- Left wall of an outdoor parcel drop box, 410 × 380 × 1,030. Sizes run from the centreline, the front face and the ground; x is given to the left.
- The front opening's edge is at x = 185; the wall's outer face may reach 203.5.
- Roof underside at z = 1,029.2, with M4 studs at x = 195.5, y = 70 and 306.
- Rear panel's inner face at y = 376.2, with M4 studs at x = 195.5, z = 65, 365, 665 and 965.
- Floor edge inside the wall, up to z = 18.5, with Ø7 holes for M4 studs welded to the wall at y = 70 and 306, z = 9.6. M8 ground anchors at x = 190.5, y = 48 and 328.
- A rail is screwed to the opening's edge at y = 6.5, z = 589 and 629, by M4 rivet nuts in Ø6 holes.
- A flap turns on a Ø6 pin at y = 7, z = 671.
- The door, z = 21.5 to 557, shuts on two push-in buffers, 13.5 high with Ø4 stems. Its skin's inner face is at y = 0.76.
- The lock pulls forward with 270 N at z = 289, behind the door's edge, on a strike plate 1.9 thick and 40 high. Behind the strike a channel rib, 24 wide, is welded along the wall from y = 16.4 to 361.
- Needed: 3,000 a year.

One folded sheet can be wall, front post and fixing flanges together, so I use 0.76 mm stainless 430, laser cut and bent on a press brake, then powder coated with the threads masked.

The post is 18.5 wide and turns back 13 mm. That return takes the rail's rivet nuts and the flap's pin, in a Ø6.5 hole. Flanges of 15 mm run along the rear, top and bottom. Those at the rear and top have Ø7 holes for the M4 studs, which leaves play for bending errors. At the anchors the bottom flange widens to round tabs of Ø22, so the Ø10 holes keep metal all round.

Beside the door the post's return continues into a stop lip, 14 wide, with its face at y = 13.76. Buffers 13.5 high then reach y = 0.26 and are squeezed 0.5 by the door's skin. The lip also gives the lock's strike something to lie behind. It runs from z = 41.5 to 554 and leaves the door's deeper lower flange free.

The post can't take the lock's pull alone: 270 N, about 27 mm in from the wall's outer face, makes 7,290 N·mm, and even 200 mm of this sheet yields at some 5,000. So the strike reaches across the post and is welded to the lip and to the rib, which carries the moment into the wall. The lock must not be loaded without them.

The model, in CadQuery:

```python
"""Left side. The right side's mirror image, with the lip that carries the door's buffers and the strike.

Here x runs to the right, so this side lies at negative x.
"""

import cadquery as cq

SIDES = (-1, 1)
WIDTH, DEPTH, HEIGHT = 410, 380, 1030
T = 0.76  # panel sheet and its inside bend radius
BEND = 2 * T  # outside bend radius
EAVE = 1.5
OPENING, GAP = 370, 3
RAIL_Z, RAIL_H = 560, 98
POST_D, PANEL_D = 13, 20  # depth of posts, sill and rail; of the flap's sides and the door's lower flange
FLANGE, LIP = 15, 14  # fixing flanges; stop lips and stiffening edges
WALL, JAMB = WIDTH / 2 - EAVE, OPENING / 2
SILL = WALL - JAMB  # as high as the posts are wide; the floor lies level with its top
BACK = DEPTH - 2 * EAVE - T  # inner face of the rear panel
EDGE = JAMB - GAP  # half the width of flap and door
FIX_X = WALL - 8
STUD_YS = (70, BACK - 70)
ROOF_STUDS = [(s * FIX_X, y) for s in SIDES for y in STUD_YS]  # x, y
REAR_STUDS = [(s * FIX_X, HEIGHT / 2 + 300 * n) for n in (-1.5, -0.5, 0.5, 1.5) for s in SIDES]  # x, z
STUD_HOLE = 7
NUT_HOLE = 6
RAIL_SCREWS = [(POST_D / 2, RAIL_H / 2 + dz) for dz in (-20, 20)]  # y, z on the rail
ANCHOR_HOLE, ANCHOR_TAB, ANCHOR_X, ANCHOR_PITCH = 10, 22, WALL - 13, 280  # M8 ground anchors clamp base and walls together
ANCHORS = [(s * ANCHOR_X, (BACK + n * ANCHOR_PITCH) / 2) for s in SIDES for n in SIDES]
BUFFER_HOLE = 4
BUFFER_IN = 9
PIN_HOLE = 6.5
PIN_IN, PIN_UP = 7, 10  # axis behind the flap's face, and up from its lower edge
FLAP_AT = cq.Vector(0, PIN_IN, RAIL_Z + RAIL_H + GAP + PIN_UP)
DOOR_Z, DOOR_H = SILL + GAP, RAIL_Z - SILL - 2 * GAP
STOP_Y = POST_D + T  # face of the door's stop lip; its buffers are squeezed 0.5, and 0.3 more by the coat
LOCK_AT = cq.Vector(36 - EDGE, 0, DOOR_Z + DOOR_H / 2)
DOOR_BUFFERS = [(BUFFER_IN - JAMB, LOCK_AT.z + dz) for dz in (-220, 220)]  # x, z


def strip(plane, path, start, end, t=T):
    """Sheet folded along a path, and lying to its left, from start to end along the plane's normal."""
    skin = [cq.Vector(*p) for p in path]
    lefts = [cq.Vector(0, 0, 1).cross((b - a).normalized()) for a, b in zip(skin, skin[1:])]
    other = [p + (u + v) * (t / (1 + u.dot(v))) for p, u, v in zip(skin, lefts[:1] + lefts, lefts + lefts[-1:])]
    section = cq.Sketch().polygon([*skin, *reversed(other), skin[0]])
    for p, q, u, v in zip(skin[1:], other[1:], lefts, lefts[1:]):
        outside, inside = (p, q) if u.cross(v).z > 0 else (q, p)
        for corner, radius in ((inside, t), (outside, 2 * t)):
            section.reset().vertices(cq.selectors.NearestToPointSelector(corner.toTuple())).fillet(radius)
    section.reset()
    return cq.Workplane(plane).workplane(offset=start).placeSketch(section).extrude(end - start)


def holes(workplane, points, d, reach=WIDTH):
    """Round cutters at the points, reaching so far to either side of the plane."""
    return workplane.pushPoints(points).circle(d / 2).extrude(reach, both=True)


def make_right_side():
    post = [(JAMB, POST_D), (JAMB, 0)]
    return (
        strip("XY", [*post, (WALL, 0), (WALL, BACK), (WALL - FLANGE, BACK)], BEND, HEIGHT - T - BEND)
        .union(strip("XY", [*post, (WALL - BEND, 0)], 0, HEIGHT - T))
        .union(strip("XZ", [(WALL - FLANGE, 0), (WALL, 0), (WALL, HEIGHT - T), (WALL - FLANGE, HEIGHT - T)], BEND - BACK, -BEND))
        .union(cq.Workplane("XY").pushPoints([(x, y) for x, y in ANCHORS if x > 0]).circle(ANCHOR_TAB / 2).extrude(T))
        .cut(holes(cq.Workplane("XY"), ANCHORS, ANCHOR_HOLE, T))
        .cut(holes(cq.Workplane("XY", origin=(0, 0, HEIGHT)), ROOF_STUDS, STUD_HOLE, BEND))
        .cut(holes(cq.Workplane("XZ", origin=(0, BACK, 0)), REAR_STUDS, STUD_HOLE, T))
        .cut(holes(cq.Workplane("YZ", origin=(JAMB, 0, 0)), [(y, RAIL_Z + z) for y, z in RAIL_SCREWS], NUT_HOLE, T))
        .cut(holes(cq.Workplane("YZ", origin=(JAMB, 0, 0)), [(FLAP_AT.y, FLAP_AT.z)], PIN_HOLE, T))
    )


result = (
    make_right_side()
    .mirror("YZ")
    .union(strip("XY", [(-JAMB, POST_D / 2), (-JAMB, STOP_Y), (LIP - JAMB, STOP_Y)], DOOR_Z + PANEL_D, RAIL_Z - 2 * GAP))
    .cut(holes(cq.Workplane("XZ", origin=(0, STOP_Y, 0)), DOOR_BUFFERS, BUFFER_HOLE, T))
)
```
